One side of a four-wheeled robot hangs on this plate, which is fixed inside the 2 mm steel side wall of its tub. It locates two axles and a gearmotor, joined by a chain.

Datum: midway between the axles; y ahead, z up, in mm.
- Bearing housings with 57.9 spigots at (±200, 0), each held by four M6 screws on a 72 circle, at 45°. The screws reach 6 past the wall.
- Gearmotor on four M6 screws at (210, 132), (112, 136), (140, 42), (230, 75).
- A 42 sprocket hub at (160, 98) reaches 4 into the plate.
- The chain tensioner's M8 screw slides at y = 70, from z = 65 to 101.
- Switch nuts, 30 across, at (−25, 120) and (−65, 120).
- Tub floor at z = −58; a frame rail above z = 150.
- Loads: 2.9 kN peak chain pull; up to 130 N m tilting an axle.
- Indoors, dusty. 120 a year.

Both axles and the motor share one plate, because the chain needs their distances to hold. I laser cut it from S235, which welds to the tub, and then bore both 58 mm axle seats in one set-up.

It is 6 mm thick, so the M6 screws find a full diameter of thread. A tilting moment of 130 N m on screw rows 51 mm apart loads each screw with about 1.3 kN, which that thread carries easily.

The plate is 496 mm long. Only its front part rises to z = 146, under the rail, to take the motor's four 6.6 mm holes and a 60 mm hole round the sprocket hub. Behind, it steps down to z = 45, so the switch nuts stay free. An 8.5 mm slot guides the tensioner's screw. Two windows between the axles save about 0.6 kg.

The part in build123d (millimetres):

```python
"""Drive plate. y is ahead and z up from the ground, so the brief's datum lies at z = 130; x runs outward from the robot's middle, and the plate lies from 147 to 153."""

from functools import cache
from typing import NamedTuple
from build123d import *

WHEELBASE = 400
TYRE_D = 260
AXLE_Y, AXLE_Z = WHEELBASE / 2, TYRE_D / 2
TUB_X = 155
SHEET = 2
PLATE_T = 6
INNER_X = TUB_X - SHEET
PLATE_X = INNER_X - PLATE_T
CARTRIDGE_D = 58
CARTRIDGE_PCD = 72
MOTOR_Y = 160
MOTOR_Z = 228
PILLARS = ((210, 262), (112, 266), (140, 172), (230, 205))
IDLER_Y = 70
IDLER_SLOT = (190, 236)
PITCH = {2: 0.4, 2.5: 0.45, 3: 0.5, 4: 0.7, 5: 0.8, 6: 1, 8: 1.25, 12: 1.75}
CLEAR = {2: 2.4, 2.5: 2.9, 3: 3.4, 4: 4.5, 5: 5.5, 6: 6.6, 8: 9}
UP = (0, 0, 1)
RIGHT = (1, 0, 0)
AHEAD = (0, 1, 0)
HERE = Location()


def facing(origin, z, x=None):
    return Plane(origin=origin, x_dir=x, z_dir=z).location


def circle_of(count, pcd, z, start=0):
    return [Rot(0, 0, start + 360 * k / count) * Pos(pcd / 2, 0, z) for k in range(count)]


def on_side(x, points):
    return [facing((x, y, z), RIGHT, AHEAD) for y, z in points]


def lifted(places, by, turn=HERE):
    return [place * Pos(0, 0, by) * turn for place in places]


class Holes(NamedTuple):
    """Like holes; each starts at its place and runs down that place's z."""

    places: list
    d: float
    depth: float
    kind: str = "drill"  # or tap, ream
    blind: bool = False
    sink: float = 0

    @property
    def drill_d(self):
        return round({"drill": self.d, "ream": self.d - 0.1, "tap": self.d - PITCH.get(self.d, 0) + 0.001}[self.kind], 2 if self.d < 3 else 1)

    @property
    def drill_depth(self):
        return self.depth + self.blind * {"drill": 0, "ream": 1, "tap": 3 * PITCH.get(self.d, 0)}[self.kind]


def outline(points, plane=Plane.XY, r=0, inset=0):
    with BuildSketch(plane) as sketch:
        with BuildLine():
            clockwise = sum((b[0] - a[0]) * (b[1] + a[1]) for a, b in zip(points, [*points[1:], points[0]])) > 0
            Polyline(*(points[::-1] if clockwise else points), close=True)
        make_face()
        if inset:
            offset(amount=-inset, kind=Kind.INTERSECTION)
        if r > inset:
            fillet(sketch.vertices(), r - inset)
    return sketch.sketch


def rectangle(x0, x1, y0, y1):
    return [(x0, y0), (x1, y0), (x1, y1), (x0, y1)]


def prism(points, plane, start, end, r=0, inset=0, mode=Mode.ADD):
    extrude(outline(points, plane.offset(start), r, inset), end - start, dir=plane.z_dir, mode=mode)


def rod(d, z0, z1, places=(HERE,), mode=Mode.ADD):
    with Locations(*lifted(places, (z0 + z1) / 2)):
        Cylinder(d / 2, abs(z1 - z0), mode=mode)


def pierce(d, z0, z1, places=(HERE,)):
    rod(d, z0, z1, places, Mode.SUBTRACT)


def slots(places, length, width, z0, z1, mode=Mode.SUBTRACT):
    """Round-ended, with the overall length along each place's x."""
    with BuildSketch(*(Plane(place) for place in lifted(places, z0))) as sketch:
        SlotOverall(length, width)
    extrude(sketch.sketch, z1 - z0, mode=mode)


def drill(*rows):
    for row in rows:
        pierce(row.d, 1, -row.depth - (not row.blind), row.places)
        if row.drill_depth > row.depth:
            pierce(row.drill_d, 0, -row.drill_depth, row.places)
            with Locations(*lifted(row.places, -row.drill_depth - 0.15 * row.drill_d)):
                Cone(0, row.drill_d / 2, 0.3 * row.drill_d, mode=Mode.SUBTRACT)
        if row.sink:
            with Locations(*lifted(row.places, 0.3)):
                Cone(row.d / 2 - 0.1, row.sink / 2 + 0.3, (row.sink - row.d) / 2 + 0.4, align=(Align.CENTER, Align.CENTER, Align.MAX), mode=Mode.SUBTRACT)


AXLES = [(-AXLE_Y, AXLE_Z), (AXLE_Y, AXLE_Z)]
CARTRIDGE_BOLTS = circle_of(4, CARTRIDGE_PCD, 0, 45)
DRIVE_PLATE_HOLES = [Holes([axle * bolt for axle in on_side(INNER_X, AXLES) for bolt in CARTRIDGE_BOLTS], 6, PLATE_T, "tap")]


def idler_slot(x, width, depth, turn=HERE):
    low, high = IDLER_SLOT
    slots([turn * facing((x, IDLER_Y, (low + high) / 2), RIGHT, UP)], high - low, width, -depth, 0)


@cache
def make_drive_plate():
    end = AXLE_Y + 48
    with BuildPart() as part:
        prism([(-end, 86), (end, 86), (end, 276), (30, 276), (30, 215), (-10, 175), (-end, 175)], Plane.YZ, PLATE_X, INNER_X, 8)
        for y0, y1 in ((-145, -10), (10, 120)):
            prism(rectangle(y0, y1, 104, 157), Plane.YZ, PLATE_X, INNER_X, 12, mode=Mode.SUBTRACT)
        for points, d in ((AXLES, CARTRIDGE_D), (PILLARS, CLEAR[6]), ([(MOTOR_Y, MOTOR_Z)], 60)):
            drill(Holes(on_side(INNER_X, points), d, PLATE_T))
        drill(*DRIVE_PLATE_HOLES)
        idler_slot(INNER_X, 8.5, PLATE_T)
    return part.part


result = make_drive_plate()
```
